Behind the rear wall of a small servo's nylon housing, the lead screw needs a collar that keeps it from moving forward. The screw's journal is 0.55 mm and ends 0.05 mm behind the wall's thrust face, where it steps down to a 0.45 mm tip, 2.3 mm long, that will be pinched wider behind the collar. The thrust face surrounds a 0.60 mm hole and lies 0.06 mm deep in a 1.3 mm recess. The collar turns with the screw at up to 19,200 rpm, carries up to 1.1 N, and should waste as little of the motor's torque as it can; we need 100,000 a year.

Friction torque grows with the radius of the rubbing face, so I keep that face small: 0.8 mm across, round a 0.60 mm hole. At a friction of 0.12 and 1.1 N it costs 0.12 × 1.1 × 0.35 = 0.046 N mm, and the pressure is about 5 MPa. The face stands 0.15 mm proud, so it reaches into the recess while the 2.1 mm body stays clear of the housing. The body's front edge is bevelled by 0.3 mm.

The material is acetal, which slides well on nylon, and it is injection moulded.

The bore is 0.44 mm, a light press on the tip. Its front edge stays sharp, so that it stops squarely on the journal's end and the end play doesn't depend on how hard it is pushed. A moulded bore scatters by 0.03 mm, and the widest won't grip at all; the pinched tip then holds it. The whole piece is 0.95 mm long, which leaves 1.35 mm of tip for the pinching.

CAD program (CadQuery, mm):

```python
"""Retainer. From its thrust face along +Z. The bore's edge is sharp, to stop on the journal's end."""

import cadquery as cq

LEAD_IN = 0.1
EDGE_R = 0.3
RETAINER_D, RETAINER_L = 2.1, 0.95
RETAINER_BORE, RETAINER_FACE_D, RETAINER_FACE_L = 0.44, 0.8, 0.15  # a light press, and a small thrust face for little friction

retainer = (
    cq.Workplane("XZ")
    .polyline([
        (RETAINER_BORE / 2, 0),
        (RETAINER_FACE_D / 2, 0),
        (RETAINER_FACE_D / 2 + LEAD_IN, RETAINER_FACE_L),
        (RETAINER_D / 2 - EDGE_R, RETAINER_FACE_L),
        (RETAINER_D / 2, RETAINER_FACE_L + EDGE_R),
        (RETAINER_D / 2, RETAINER_L),
        (RETAINER_BORE / 2, RETAINER_L),
    ])
    .close()
    .revolve(360, (0, 0, 0), (0, 1, 0))
)

result = retainer
```
